Joins a welding torch's collision mount to a robot's tool flange. Zero is the flange's front face; z points forward, angles run round the axis.

- Flange: 62 mm spigot, 6 mm long, ending at z = 0, eight M4 threads on 56 mm from 0°, and a 4 mm pin at 22.5° on that circle, standing 4 mm out.
- A plastic liner's collar, 47.5 mm across and 2 mm thick, lies on the flange and must be trapped.
- Behind, a fixed ring ends at z = −6.5; don't touch it. A 4 mm gauge key at 270° must line up ring and adapter.
- Mount: 44 mm pilot, 3 mm long, four M4 screws on 60 mm at 45°, 7 mm into their threads, and a 4.05 mm hole, 6 mm deep, on 56 mm at 202.5° for a 4 mm pin that the adapter holds.
- A 28 mm cable passes through the middle.
- Up to 43 N m of tilt.
- As light as is sensible; 500 a year.

Two round faces and a bore make this a turned ring. It sits at the very end of the arm, so it is aluminium 6061-T6, 72 mm across and 16 mm long.

The rear 4 mm form a socket of 62.03 mm over the flange's spigot, which centres the torch. It ends 2.5 mm short of the fixed ring. Next comes a recess, 48 mm across and 2.1 mm deep, that traps the liner's collar. The rest is bored to 44 mm for the mount's pilot.

Four of the flange's eight threads are used, and their heads sink into counterbores so that the mount lies flat. Its own screws sit 45° away, between them, in threads 8 mm deep. Tilt is worst in line with one of these and pulls it with 43 000 / (2 × 30) = 717 N, which is light for M4 in aluminium.

The flange's pin enters a 4.1 mm hole; the pin for the mount is pressed into a reamed one. A 4 mm notch in the rear edge takes the gauge key.

The part in build123d (millimetres):

```python
"""Torch adapter. The flange's front face, zero in the brief, is z = 100 here."""

import math
from dataclasses import dataclass
from build123d import *

FLANGE_S = 100
PITCH = {3: 0.5, 4: 0.7, 5: 0.8, 6: 1, 8: 1.25, 10: 1.5, 12: 1.75, 14: 2, 16: 2, 25: 1.5}
CLEAR = {3: 3.4, 4: 4.5, 5: 5.5, 6: 6.6, 8: 9, 10: 11, 12: 13.5, 14: 15.5, 16: 18}
STOCK = 3  # left on cast faces for machining
LEAD_IN = 0.5
SLIP = 0.03  # added to the socket's bore, as play on the spigot
ZERO_KEY = 4
CENTRE = (0, 0)


def spot(way, level, u=0, v=0):
    return Vector({"X": (level, u, v), "Y": (u, level, v), "Z": (u, v, level)}[way[1]])


def sign(way):
    return 1 if way[0] == "+" else -1


def out(way):
    return spot(way, sign(way))


def on(way, level, at=CENTRE, turn=0):
    """The place of a piece whose z points that way."""
    return Plane(spot(way, level, *at), spot(way, 0, 1, 0), out(way)).location * Rot(0, 0, turn)


def polar(r, angle, at=CENTRE):
    return at[0] + r * math.cos(math.radians(angle)), at[1] + r * math.sin(math.radians(angle))


def ring(d, count, first=0, at=CENTRE):
    return [polar(d / 2, first + 360 * k / count, at) for k in range(count)]


def disc(d, at=CENTRE):
    return [(*at, d / 2)]


def slot(a, b, width):
    return [(*a, width / 2), (*b, width / 2)]


def corners(points):
    """The outline of a polygon whose corners (u, v) or (u, v, r) are rounded."""
    if sum(a[0] * b[1] - a[1] * b[0] for a, b in zip(points, points[1:] + points[:1])) < 0:
        points = points[::-1]
    circles = []
    for before, (u, v, *r), after in zip(points[-1:] + points[:-1], points, points[1:] + points[:1]):
        a, b = (Vector(p[0] - u, p[1] - v).normalized() for p in (before, after))
        r = r[0] if r else 0
        shift = (a + b) * (r / abs(b.cross(a).Z)) if r else Vector()
        circles.append((u + shift.X, v + shift.Y, math.copysign(r, b.cross(a).Z)))
    return circles


def sketch(outline, way="+Z", level=0):
    if len(outline) == 1:
        return Face(Wire.make_circle(outline[0][2], Plane(on(way, level, outline[0][:2]))))
    normals = [math.degrees(math.atan2(b[1] - a[1], b[0] - a[0]) - math.acos((a[2] - b[2]) / math.dist(a[:2], b[:2]))) for a, b in zip(outline, outline[1:] + outline[:1])]
    point = lambda c, angle: spot(way, level, *polar(c[2], angle, c[:2]))
    edges = []
    for k, c in enumerate(outline):
        first, last = normals[k - 1], normals[k]
        if abs(c[2]) > 1e-9:
            sweep = (last - first) % 360 if c[2] > 0 else -((first - last) % 360)
            edges.append(Edge.make_three_point_arc(point(c, first), point(c, first + sweep / 2), point(c, last)))
        edges.append(Edge.make_line(point(c, last), point(outline[(k + 1) % len(outline)], last)))
    return Face(Wire(edges))


def prism(way, outline, start, end, mode=Mode.ADD):
    """Extrudes an outline between two levels."""
    return extrude(sketch(outline, way, start), abs(end - start), dir=spot(way, end - start).normalized(), mode=mode)


def spun(profile, way="+Z", at=CENTRE, mode=Mode.ADD):
    """Revolves a profile of (radius, level) or (radius, level, corner radius) about the axis through at."""
    place = on("+" + way[1], 0, at)
    return revolve(place * sketch(corners(list(profile)), "+Y"), Axis(place.position, out("+" + way[1])), mode=mode)


def steps(*rows, edge=LEAD_IN, hollow=False):
    """One side of a turned profile from rows (diameter, from, to), with its standing corners chamfered."""
    points, e = [], -edge if hollow else edge
    for k, (d, a, b) in enumerate(rows):
        stands = lambda j: edge and (not 0 <= j < len(rows) or (d - rows[j][0]) * math.copysign(1, e) > 2.4 * edge)
        points += [(d / 2 - e, a), (d / 2, a + edge)] if stands(k - 1) else [(d / 2, a)]
        points += [(d / 2, b - edge), (d / 2 - e, b)] if stands(k + 1) else [(d / 2, b)]
    return points


def bores(*rows, edge=LEAD_IN):
    return steps(*rows, edge=edge, hollow=True)


def turned(outside, inside=None, mode=Mode.ADD):
    return spun(outside + (inside or [(0, outside[0][1]), (0, outside[-1][1])])[::-1], mode=mode)


@dataclass
class Pocket:
    """All inside the outline is milled away from top down to floor. Kinds: face (open), pocket, seat (a fit, with a lead-in), fit (the lead-in is on its mate)."""
    name: str
    way: str
    outline: list
    top: float
    floor: float
    kind: str = "pocket"
    line_bored: bool = False  # finished from the far side, in line with the seat that faces it


@dataclass
class BackFace:
    """A land on the far side of a wall, cut through the wall's bore."""
    name: str
    way: str
    at: tuple
    d: float
    level: float
    bore: float
    cutter: float


@dataclass
class Track:
    """A ring as wide as the cutter, milled round the axis from top down to floor."""
    name: str
    way: str
    inside: float
    width: float
    top: float
    floor: float


@dataclass
class Holes:
    """Kinds: drill, ream, tap (depth is the thread's), flat (a counterbore)."""
    name: str
    way: str
    points: list
    level: float
    d: float
    depth: float
    kind: str = "drill"
    through: bool = False
    tip: int = 140  # carbide on the mill; 118 on the drill press

    @property
    def cone(self):
        return self.core / 2 / math.tan(math.radians(self.tip / 2))

    @property
    def core(self):
        return {"tap": round((self.d - PITCH.get(self.d, 0)) * 10 + 0.01) / 10, "ream": self.d - 0.2}.get(self.kind, self.d)

    @property
    def drilled(self):
        return self.depth + (0 if self.through else {"tap": 3 * PITCH.get(self.d, 0), "ream": self.tip == 140}.get(self.kind, 0))


def tapped(name, way, points, level, d, depth, through=False):
    return Holes(name, way, points, level, d, depth, "tap", through)


def cleared(name, way, points, level, screw, depth):
    return Holes(name, way, points, level, CLEAR[screw], depth, through=True)


def hole_shape(h):
    r, core, tip = h.d / 2, h.core / 2, -h.drilled - h.cone
    if h.through or h.kind == "flat":
        profile = [(0, 0), (r, 0), (r, -h.depth), (0, -h.depth)]
    else:
        profile = list(dict.fromkeys([(0, 0), (r, 0), (r, -h.depth), (core, -h.depth), (core, -h.drilled), (0, tip)]))
    return Solid.revolve(sketch(corners(profile), "+Y"), 360, Axis.Z)


def machine(cuts):
    """Takes the milled and drilled features off the part that is being built."""
    for c in cuts:
        s = sign(c.way)
        if isinstance(c, Holes):
            shape = hole_shape(c)
            add([shape.moved(on(c.way, c.level, p)) for p in c.points], mode=Mode.SUBTRACT)
        elif isinstance(c, BackFace):
            prism(c.way, disc(c.d, c.at), c.level, c.level - s * (STOCK + 1), Mode.SUBTRACT)
        elif isinstance(c, Track):
            spun([(c.inside / 2, c.top), (c.inside / 2 + c.width, c.top), (c.inside / 2 + c.width, c.floor), (c.inside / 2, c.floor)], c.way, mode=Mode.SUBTRACT)
        elif c.kind == "seat":
            u, v, r = c.outline[0]
            spun([(0, c.top), (r + LEAD_IN, c.top), (r, c.top - s * LEAD_IN), (r, c.floor), (0, c.floor)], c.way, (u, v), Mode.SUBTRACT)
        else:
            prism(c.way, c.outline, c.top, c.floor, Mode.SUBTRACT)


FLANGE_BORE = 44
FLANGE_SPIGOT = 62
FLANGE_CIRCLE = 56
FLANGE_PIN, MOUNT_PIN = ring(FLANGE_CIRCLE, 2, 22.5)
ADAPTER_END = 112
MOUNT_D = 72
MOUNT_CIRCLE = 60
ADAPTER_OUTSIDE = steps((MOUNT_D, FLANGE_S - 4, ADAPTER_END))
LINER_COLLAR, LINER_END = 47.5, FLANGE_S + 2  # the liner keeps the torch cable off the steel; the adapter traps its collar
ADAPTER_INSIDE = bores((FLANGE_SPIGOT + SLIP, FLANGE_S - 4, FLANGE_S), (LINER_COLLAR + 0.5, FLANGE_S, LINER_END + 0.1), (FLANGE_BORE, LINER_END + 0.1, ADAPTER_END))
ADAPTER_CUTS = [
    cleared("flange screws", "+Z", ring(FLANGE_CIRCLE, 4), ADAPTER_END, 4, ADAPTER_END - FLANGE_S),
    Holes("counterbores", "+Z", ring(FLANGE_CIRCLE, 4), ADAPTER_END, 7.5, 4.5, "flat"),
    tapped("collision mount", "+Z", ring(MOUNT_CIRCLE, 4, 45), ADAPTER_END, 4, 8),
    Holes("pin", "-Z", [FLANGE_PIN], FLANGE_S, 4.1, 6),
    Holes("pin of the collision mount", "+Z", [MOUNT_PIN], ADAPTER_END, 4, 7, "ream"),
    Pocket("zero notch", "-Z", slot((0, -MOUNT_D / 2), (0, -5 - MOUNT_D / 2), ZERO_KEY), FLANGE_S - 4, FLANGE_S + 2),
]

with BuildPart() as p:
    turned(ADAPTER_OUTSIDE, ADAPTER_INSIDE)
    machine(ADAPTER_CUTS)

result = p.part
```
